A hand-aimed camera pod under a quadcopter's nose is split through its tilt axis, and this is the rear half, 100,000 a year. In mm from the middle of that axis, with z along the line of sight and y up, the front half is 29 x 19 at the split, z 0, with screw bosses for 1.4 mm screws at (±10.3, 0), and the two halves together form pivots 4.35 across out to x 16.2 and 3 across to 17.9, which turn in brackets that start at x 14.8. The camera module's back lies at z 2 with a 1.5 thick rubber pad on it, centred at y -1.6, which must be squeezed by a fifth; its flat cable leaves at y 2.4, and when the pod tilts by 90° it must clear the body's wall, 14 behind the axis.

This half closes the pod, completes the pivots and presses the camera home. It is a 1.2 mm ABS shell, 9.5 mm deep and parted on the joint face, so half of each pivot comes straight out of the mould.

The long rear edges are rounded to 5.5 mm. Square corners would swing out to about 13.3 mm and leave less than 1 mm to the wall; rounded, they stay near 11 mm.

Two ribs reach up to z 0.8. The free pad would reach z 0.5, so they squeeze it by 0.3 mm, a fifth, and the module can't rattle. The screws go in from behind through wells that leave a 1.4 mm floor under each head. The wells run into the side walls, close to the pivots, where the halves must stay shut. A slot 7.2 x 1.8 mm lets the flat cable out.

CAD program (build123d, mm):

```python
"""Camera back."""

from math import radians, sin, tan
from build123d import *

SMALL_CLEAR = 1.6
SMALL_HEAD = 3.0
POST_FLOOR = 1.4
MOTOR_PAD = (10, 5, 1.5)
CAMERA_W, CAMERA_H, CAMERA_R, CAMERA_WALL = 29, 19, 5.5, 1.2
HOOD_W = 20
HOOD_H = 13
HOOD_Z = 13.5
OPTIC_BACK = 2
CAMERA_SCREW_X = 10.3
CAMERA_PAD_Y = -1.6
JOURNAL_D = 4.35
JOURNAL_END = 16.2
STUB_D = 3
STUB_END = 17.9


def slope(angle):
    return tan(radians(angle))


def both(x, y):
    return (x, y), (-x, y)


def pin(d, z0, z1, draft=0.5, lead=0):
    """A boss or core pin that grows from z0 and is d across at its free end z1."""
    end = [(d / 2, z1 - (lead if z1 > z0 else -lead)), (d / 2 - lead, z1)] if lead else [(d / 2, z1)]
    with BuildPart() as boss:
        with BuildSketch(Plane.XZ):
            Polygon((0, z0), (d / 2 + abs(z1 - z0) * slope(draft), z0), *end, (0, z1), align=None)
        revolve(axis=Axis.Z)
    return boss.solid()


def rounded(corners, inset=0):
    """A face with corners (u, v, radius), counter-clockwise, whose outline is moved in by inset."""
    points, ends = [Vector(c[0], c[1]) for c in corners], []
    for k, p in enumerate(points):
        back, on = (points[k - 1] - p).normalized(), (points[(k + 1) % len(points)] - p).normalized()
        half, into = radians(back.get_angle(on)) / 2, (back + on).normalized()
        convex = 1 if on.cross(back).Z > 0 else -1
        p += into * (convex * inset / sin(half))
        r = max(corners[k][2] - convex * inset, 0.3) if len(corners[k]) > 2 and corners[k][2] else 0
        ends.append([p + back * (r / tan(half)), p + into * (r / sin(half) - r), p + on * (r / tan(half))] if r else [p])
    edges = []
    for arc, following in zip(ends, ends[1:] + ends[:1]):
        edges += [Edge.make_three_point_arc(*arc)] if len(arc) > 1 else []
        edges.append(Edge.make_line(arc[-1], following[0]))
    return Face(Wire(edges))


def lofted(sections):
    """The solid through sections, each a plane and the face sketched on it."""
    with BuildPart() as skin:
        for plane, face in sections:
            with BuildSketch(plane):
                add(face, clean=False)
        loft(ruled=True)
    return skin.solid()


def prism(corners, z0, z1, draft=0.5, inset=0):
    """A pad or pocket that grows from z0 and has this outline at its free end z1."""
    return lofted([(Plane.XY.offset(z0), rounded(corners, inset - abs(z1 - z0) * slope(draft))), (Plane.XY.offset(z1), rounded(corners, inset))])


def rib(x0, x1, y0, y1, z0, z1, draft=0.5, r=0):
    """The same, with a rectangle for its outline."""
    (x0, x1), (y0, y1) = sorted((x0, x1)), sorted((y0, y1))
    return prism([(x0, y0, r), (x1, y0, r), (x1, y1, r), (x0, y1, r)], z0, z1, draft)


def camera_form(way, inset):
    """The front (way 1) or back half of the pod, with its lens hood."""
    depth = CAMERA_H / 2 - inset
    w, h = (v / 2 - inset - depth * slope(1.5) for v in (CAMERA_W, CAMERA_H))
    with BuildPart() as form:
        add(rib(-w, w, -h, h, -way * inset, way * depth, 1.5))
        fillet(form.faces().sort_by(Axis.Z)[-1 if way > 0 else 0].edges().filter_by(Axis.X), CAMERA_R - inset)
        if way > 0:
            w, h = HOOD_W / 2 - inset - 0.6, HOOD_H / 2 - inset - 0.6
            add(rib(-w, w, -h, h, 6, HOOD_Z - inset, 6, 2.6 - inset))
        if way > 0 and not inset:
            fillet(form.faces().sort_by(Axis.Z)[-1].edges(), 0.8)
    return form.part


def trunnions(way):
    with BuildPart() as halves:
        with BuildSketch():
            Polygon((CAMERA_W / 2 - 0.8, 0), (STUB_END, 0), (STUB_END, STUB_D / 2 - 0.3), (STUB_END - 0.3, STUB_D / 2), (JOURNAL_END, STUB_D / 2),
                    (JOURNAL_END, JOURNAL_D / 2), (CAMERA_W / 2 - 0.8, JOURNAL_D / 2), align=None)
        revolve(axis=Axis((0, 0, 0), (way, 0, 0)), revolution_arc=180)
        mirror(about=Plane.YZ)
    return halves.part


with BuildPart() as back:
    add(camera_form(-1, 0))
    add(camera_form(-1, CAMERA_WALL), mode=Mode.SUBTRACT)
    add(trunnions(-1))
    for side in (1, -1):  # two ribs squeeze a rubber pad, which presses the camera module onto its seat
        add(rib(side * 2.4, side * 3.6, CAMERA_PAD_Y - 2, CAMERA_PAD_Y + 2, 0.6 - CAMERA_H / 2, OPTIC_BACK - 0.8 * MOTOR_PAD[2]))
        add(rib(side * (CAMERA_SCREW_X - 2.5), side * (CAMERA_W / 2 - 0.5), -2.5, 2.5, 0.6 - CAMERA_H / 2, 0, r=0.8))  # screw well
    with Locations(*both(CAMERA_SCREW_X, 0)):
        add(pin(SMALL_HEAD, -CAMERA_H / 2 - 1, -POST_FLOOR), mode=Mode.SUBTRACT)
        add(pin(SMALL_CLEAR, -3, 1, 0), mode=Mode.SUBTRACT)
    add(rib(-3.6, 3.6, 1.5, 3.3, -CAMERA_H / 2 - 1, -6, 0), mode=Mode.SUBTRACT)  # slot for the flat cable

result = back.part
```
